- Fixed upper half of a levelling foot under a stone slab. The lower half is turned by hand to raise the slab 10 mm.
- Datum: the stone's underside on the foot's axis, sizes downward. The slab's edge is 37 mm away.
- Stone: two holes, 6 mm across and 5 mm deep, countersunk to 7.5 mm, 19 mm either side of the axis.
- Steel collar on the axis, 14.5 mm across, to 2.45 mm, with epoxy at its root. A 20 x 1.2 mm washer is screwed against it; a hex key comes up the axis.
- Lower half: M28 x 1.5 internal thread in a 33.5 mm hub, whose top is at 3.0 mm when lowest. Its rim is 49 mm across and 1.5 mm thick, with its top at 2.5 mm when lowest; the wall below is under 47 mm. Its floor is then at 21.5 mm, and a bush and stem, up to 16 mm across, rise from it on the axis to 16 mm.
- It needs a stop at both ends, and its thread must stay hidden.
- Loads: 131 N down when someone leans on the corner, 83 N pull, 2 N m against a stop.
- 4,000 a year.

One ABS moulding can hold the flange, thread, cover and stops, and 4,000 a year pays for its tool.

The flange is 2.5 mm thick, so the washer nips it by 0.05 mm before landing on the collar. That grip fades as the ABS creeps, so it cannot be trusted with 2 N m. Two 5.5 mm pegs take it at 53 N each; they are cored to keep the plastic thin.

The threaded boss is 18.5 mm long. Its 22 mm bore lets the washer and the key through. At full height four turns stay engaged.

A skirt, 55 mm across and reaching 16 mm below the stone, hides the thread. Two lugs inside it, each a 30 degree arc, catch the rim by 0.6 mm. Their upper faces lie at 2.5 + 1.5 + 10 = 14 mm. A hard 2 N m puts about 80 N on each. I estimate some 22 MPa in the skirt wall above, roughly half of what ABS bears; that is still to be tested. A window through the flange over each lug lets straight steel form its upper face.

The part in FreeCAD (millimetres):

```python
"""Foot body. Pegged flange with a hollow threaded boss, and a skirt whose two lugs end the travel; the face on the stone is z = 0."""

import FreeCAD as App
import Part
from FreeCAD import Vector
from math import cos, pi, radians, sin, tan

WALL, DRAFT, EDGE_R, ROOT_R = 2.5, 1, 0.8, 0.5  # of the mouldings
SHUT_OFF = 3  # degrees; the lean of a window's sides, where the mould's halves shut on each other
BODY_D, BODY_H = 55, 16
FLANGE_T, COLLAR_HOLE, GLUE_RELIEF_D = WALL, 15, 16.5  # thickness +0.1/0 under the washer
PEGS, PEG_CIRCLE, PEG_D, PEG_H = 2, 38, 5.5, 3  # key the body to the stone against the levelling torque
PEG_CORE_D, PEG_CORE_DEPTH = 2.5, 4
THREAD_D = 28
LEAD_IN = 1
BOSS_L, BOSS_BORE = 18.5, 22
TRAVEL = 10  # of the levelling, from stop to stop; four full turns stay engaged
RIM_D, RIM_T = 49, 1.5  # the lower half's rim, which runs between the body's flange and its lugs
CATCH, LAND, RAMP = 0.6, 0.3, 0.8  # of the lugs: overlap, straight tip, width of the lead-in
LUG_ARC, LUG_DEPTH = 30, FLANGE_T + RIM_T + TRAVEL
WINDOW_W, WINDOW_FLARE = 2.5, 0.3  # over each lug, for the steel that forms it

ORIGIN, UP, DOWN = Vector(0, 0, 0), Vector(0, 0, 1), Vector(0, 0, -1)


def circles_at(shape, z):
    """The round edges at one height, from the axis outward."""
    edges = [e for e in shape.Edges if isinstance(e.Curve, Part.Circle) and abs(e.CenterOfMass.z - z) < 0.01]
    return sorted(edges, key=lambda e: e.Curve.Radius)


def polygon_face(points):
    """A flat face with these corners."""
    return Part.Face(Part.makePolygon(points + points[:1]))


def lug_windows():
    """The room from the top of each lug up through the flange."""
    outer = BODY_D / 2 - WALL + WINDOW_FLARE
    inner, lean = outer - WINDOW_W, LUG_DEPTH * tan(radians(SHUT_OFF))
    ring = polygon_face([
        Vector(inner, 0, -LUG_DEPTH),
        Vector(outer, 0, -LUG_DEPTH),
        Vector(outer + WINDOW_FLARE, 0, 0),
        Vector(inner - lean, 0, 0),
    ]).revolve(ORIGIN, UP, 360)
    # A sector as wide as the lug, pushed up and back so that both its sides lean outward
    half_arc = radians(LUG_ARC / 2)
    half_width = BODY_D * tan(half_arc)
    sector = polygon_face([
        Vector(0, 0, -LUG_DEPTH),
        Vector(half_width, BODY_D, -LUG_DEPTH),
        Vector(-half_width, BODY_D, -LUG_DEPTH),
    ]).extrude(Vector(0, -lean / sin(half_arc), LUG_DEPTH))
    window = ring.common(sector)
    return [window, window.mirror(ORIGIN, Vector(0, 1, 0))]


under_flange = Vector(0, 0, -FLANGE_T)
tip, root = RIM_D / 2 - CATCH, (BODY_D - WALL) / 2
slope = tan(radians(DRAFT))

body = Part.makeCone(BODY_D / 2, BODY_D / 2 - BODY_H * slope, BODY_H, ORIGIN, DOWN)
cavity_r = BODY_D / 2 - WALL
body = body.cut(Part.makeCone(cavity_r, cavity_r + BODY_H * slope, BODY_H, under_flange, DOWN))
body = body.fuse(Part.makeCylinder(THREAD_D / 2, BOSS_L, under_flange, DOWN)).removeSplitter()
bore_end_r = BOSS_BORE / 2 + BOSS_L * tan(radians(DRAFT / 2))
body = body.cut(Part.makeCone(BOSS_BORE / 2, bore_end_r, BOSS_L, under_flange, DOWN)).removeSplitter()
body = body.makeFillet(EDGE_R, circles_at(body, -BODY_H))
body = body.makeFillet(ROOT_R, circles_at(body, -FLANGE_T))
body = body.makeChamfer(LEAD_IN, [circles_at(body, -FLANGE_T - BOSS_L)[-1]])

angles = [2 * pi * i / PEGS for i in range(PEGS)]
peg_centres = [Vector(PEG_CIRCLE / 2 * cos(a), PEG_CIRCLE / 2 * sin(a), 0) for a in angles]
pegs = [Part.makeCone(PEG_D / 2, PEG_D / 2 - PEG_H * slope, PEG_H, centre) for centre in peg_centres]
body = body.fuse(pegs).removeSplitter()
body = body.makeFillet(ROOT_R, circles_at(body, 0)[:PEGS] + circles_at(body, PEG_H))
body = body.cut([
    Part.makeCylinder(PEG_CORE_D / 2, PEG_CORE_DEPTH, centre + Vector(0, 0, PEG_H), DOWN)
    for centre in peg_centres
])

relief_depth = (GLUE_RELIEF_D - COLLAR_HOLE) / 2  # at 45 degrees
body = body.cut(Part.makeCylinder(COLLAR_HOLE / 2, 2 * FLANGE_T, ORIGIN, DOWN))
body = body.cut(Part.makeCone(GLUE_RELIEF_D / 2, COLLAR_HOLE / 2, relief_depth, ORIGIN, DOWN))

lug = polygon_face([
    Vector(tip + RAMP, 0, -BODY_H),
    Vector(root, 0, -BODY_H),
    Vector(root, 0, -LUG_DEPTH),
    Vector(tip, 0, -LUG_DEPTH),
    Vector(tip, 0, -LUG_DEPTH - LAND),
]).revolve(ORIGIN, UP, LUG_ARC)
body = body.fuse([lug.rotated(ORIGIN, UP, side - LUG_ARC / 2) for side in (90, 270)]).removeSplitter()
body = body.cut(lug_windows()).removeSplitter()

result = body
Part.show(result)
```
